Two arms carry a mower's front casters, one on each side. Datum: pivot axis, at the arm's middle plane.

- Pivot shaft: Ø10 with an 8.2 mm square, 22 mm long between its shoulder and the nut's seat. The arm must turn the shaft, which works a stop and a sensor; swing 12 degrees.
- Caster swivel: vertical axis 90 mm ahead. Two 608 bearings (8 x 22 x 7), outer faces 13 mm below and 15 mm above the pivot.
- A dust cap, Ø28 inside with a 0.4 mm groove, snaps over the swivel's top.
- The caster fork turns 28 mm below the pivot.
- Ground: 130 mm below. Loads there: 75 N up, at most 120 mm ahead of the pivot, and 50 N sideways.
- Outdoors, wet.
- 6,000 a year.

Both sides need the same function, so the arm is symmetrical about its middle plane and one mould makes all 6,000. Glass-filled nylon gives the stiffness.

The mould parts in a 3 mm web. A 3 mm border and 2.2 mm diagonal ribs form a truss on each face, 22 mm wide overall, which keeps walls thin enough to cool evenly.

The swivel is a Ø28 barrel. Its two seats are bored to 21.96 mm after moulding, because bearings need a truer fit than the mould gives. The sideways 50 N loads the lower bearing with 50 × 141.5 / 21 = 337 N, only 2.2 MPa on its seat. A bead at the top holds the cap.

The square socket is the critical place. 75 N at 120 mm is 9 N m, or at least 38 MPa at the corners. That is high for damp nylon and must be tested.

CAD program (FreeCAD, mm):

```python
"""Front arm. Alike on both faces, so that it serves left and right."""

import math
import FreeCAD as App
import Part
from FreeCAD import Vector

DRAFT, FINE_DRAFT, PIN_DRAFT = 1, 0.6, 0.5
LEAD_IN = 0.5
THIN_COVE_R = 1.2
ROOT_R = 1
PIVOT_Y = -251
PIVOT_Z = 130
ARM_HALF = 11
SWIVEL_Y = -341
ARM = [(-107, -26), (-107, -1), (-38, -1), (-8, 18), (9, 18), (18, 7), (18, -28), (-15, -28)]  # (y, z) from the pivot
ARM_TRUSS = [(-70, -26), (-70, -1), (-58, -1), (-46, -26), (-31, 3), (-16, -28), (0, 0), (-31, 3)]
PIVOT_D = 10
PIVOT_FLATS = 8.2
FORK_Z = 102
PIN_SHOULDER_L = 15
BEARING_D = 22
BEARING_L = 7
BEARING_SPAN = 21
BEARING_SEAT_D = BEARING_D - 0.04


def tan(angle):
    return math.tan(math.radians(angle))


def taper(d, z0, z1, draft=DRAFT):
    """A round about the swivel axis, of diameter d at z0, that widens by the draft toward z1."""
    at, way, length = Vector(0, SWIVEL_Y - PIVOT_Y, z0), Vector(0, 0, z1 - z0), abs(z1 - z0)
    if draft:
        return Part.makeCone(d / 2, d / 2 + length * tan(draft), length, at, way)
    return Part.makeCylinder(d / 2, length, at, way)


def rod(d, z0, z1):
    return taper(d, z0, z1, 0)


def mouth(d, z, way):
    """The lead-in of a bore that starts at z and runs that way."""
    return taper(d + 2 * LEAD_IN, z, z + way * LEAD_IN, -45)


def polygon(points):
    return Part.makePolygon(points + points[:1])


def rounded(points, r):
    """A closed outline through the points, with its corners rounded."""
    arcs = []
    for i, p in enumerate(points):
        u = (points[i - 1] - p).normalize()
        v = (points[(i + 1) % len(points)] - p).normalize()
        half_angle = u.getAngle(v) / 2
        reach = r / math.tan(half_angle)
        middle = p + (u + v).normalize() * (r / math.sin(half_angle) - r)
        arcs.append((p + u * reach, middle, p + v * reach))
    edges = []
    for i, arc in enumerate(arcs):
        edges.append(Part.LineSegment(arcs[i - 1][2], arc[0]).toShape())
        edges.append(Part.Arc(*arc).toShape())
    return Part.Wire(edges)


def loft(a, b):
    return Part.makeLoft([a, b], True, True)


def shaft_square(play, x):
    """The outline of the pivot's flatted end, across the x axis."""
    r, flat = (PIVOT_D + play) / 2, (PIVOT_FLATS + play) / 2
    reach, diagonal = math.sqrt(r**2 - flat**2), r * math.sqrt(0.5)
    edges = []
    for i in range(4):
        turn = App.Rotation(Vector(1, 0, 0), 90 * i)
        a, b, c, d = [turn.multVec(Vector(x, y, z)) for y, z in
                      ((flat, -reach), (flat, reach), (diagonal, diagonal), (reach, flat))]
        edges += [Part.LineSegment(a, b).toShape(), Part.Arc(b, c, d).toShape()]
    return Part.Wire(edges)


def square_socket(half):
    """Half of a socket through a hub: it fits at the hub's middle, and has a lead-in at its end."""
    bore = loft(shaft_square(0.02, 0), shaft_square(0.02 + 2 * half * tan(PIN_DRAFT), half))
    lead_in = loft(shaft_square(0, half - 0.4), shaft_square(0.8, half))
    return bore.fuse(lead_in)


SWIVEL_SEAT = FORK_Z + PIN_SHOULDER_L - PIVOT_Z
SWIVEL_TOP = SWIVEL_SEAT + BEARING_SPAN + BEARING_L
SWIVEL_R, CAP_BEAD = BEARING_D / 2 + 3, 0.4  # the cap snaps over a bead

web, wall, foot = 1.5, 3, ARM[0][1]
outline = rounded([Vector(0, y, z) for y, z in ARM], 4)

# the pockets between the ribs of the truss, on the arm's outer face
pockets = Part.Face(polygon([Vector(ARM_HALF, y, z) for y, z in ARM])).makeOffset2D(-wall, join=2)
ribs = []
for a, b in zip(ARM_TRUSS, ARM_TRUSS[1:]):
    if a[1] != b[1]:
        start, end = Vector(ARM_HALF, *a), Vector(ARM_HALF, *b)
        side = Vector(1, 0, 0).cross(end - start).normalize() * (2.2 / 2)
        ribs.append(Part.Face(polygon([start - side, end - side, end + side, start + side])))
hub = Part.Face(Part.Wire(Part.makeCircle(PIVOT_D / 2 + 4, Vector(ARM_HALF, 0, 0), Vector(1, 0, 0))))
hub = hub.rotated(Vector(0, 0, 0), Vector(1, 0, 0), 85)  # the circle's seam lies within a rib
pockets = pockets.cut(ribs + [hub])

barrel = rod(2 * SWIVEL_R, foot + 0.5, SWIVEL_TOP)
front, *bays = sorted(pockets.Faces, key=lambda f: f.CenterOfMass.y)
depth = Vector(web - ARM_HALF, 0, 0)
narrowing = (ARM_HALF - web) * tan(DRAFT)

front_bay = loft(front.OuterWire, front.OuterWire.makeOffset2D(-narrowing, join=2).translated(depth))
*before_barrel, behind_barrel = sorted(front_bay.cut(barrel).Solids, key=lambda s: s.CenterOfMass.y)
# before it, a radius would make one thick wall of two
behind_barrel = behind_barrel.makeFillet(ROOT_R, [e for e in behind_barrel.Edges if e.CenterOfMass.x < ARM_HALF - 0.1])

truss_bays = []
for bay in bays:
    # inward and out again rounds the outer corners, also where they lie close together
    core = bay.OuterWire.makeOffset2D(-THIN_COVE_R)
    plug = loft(core.makeOffset2D(THIN_COVE_R), core.makeOffset2D(THIN_COVE_R - narrowing).translated(depth))
    truss_bays.append(plug.makeFillet(ROOT_R, [e for e in plug.Edges if e.BoundBox.XMax < web + 0.1]))

arm = loft(outline, outline.makeOffset2D(-ARM_HALF * tan(DRAFT), join=2).translated(Vector(ARM_HALF, 0, 0)))
arm = arm.cut(before_barrel + [behind_barrel] + truss_bays)
arm = arm.cut(square_socket(ARM_HALF))
arm = arm.fuse(arm.mirror(Vector(0, 0, 0), Vector(1, 0, 0))).removeSplitter()

bead = Part.makeCone(SWIVEL_R, SWIVEL_R + CAP_BEAD, 1.2, Vector(0, SWIVEL_Y - PIVOT_Y, SWIVEL_TOP), Vector(0, 0, -1))
bead = bead.fuse(rod(2 * (SWIVEL_R + CAP_BEAD), SWIVEL_TOP - 1.2, SWIVEL_TOP - 2.4))
arm = arm.fuse(barrel.fuse(bead)).removeSplitter()

arm = arm.cut(taper(BEARING_SEAT_D + 2 * LEAD_IN, SWIVEL_SEAT, foot - 1, FINE_DRAFT))
arm = arm.cut(taper(BEARING_D - 3, SWIVEL_TOP, SWIVEL_SEAT, FINE_DRAFT))
for start, way in ((SWIVEL_SEAT, 1), (SWIVEL_TOP, -1)):
    arm = arm.cut(rod(BEARING_SEAT_D, start, start + way * BEARING_L))
    arm = arm.cut(mouth(BEARING_SEAT_D, start, way))

result = arm.removeSplitter()
Part.show(result)
```
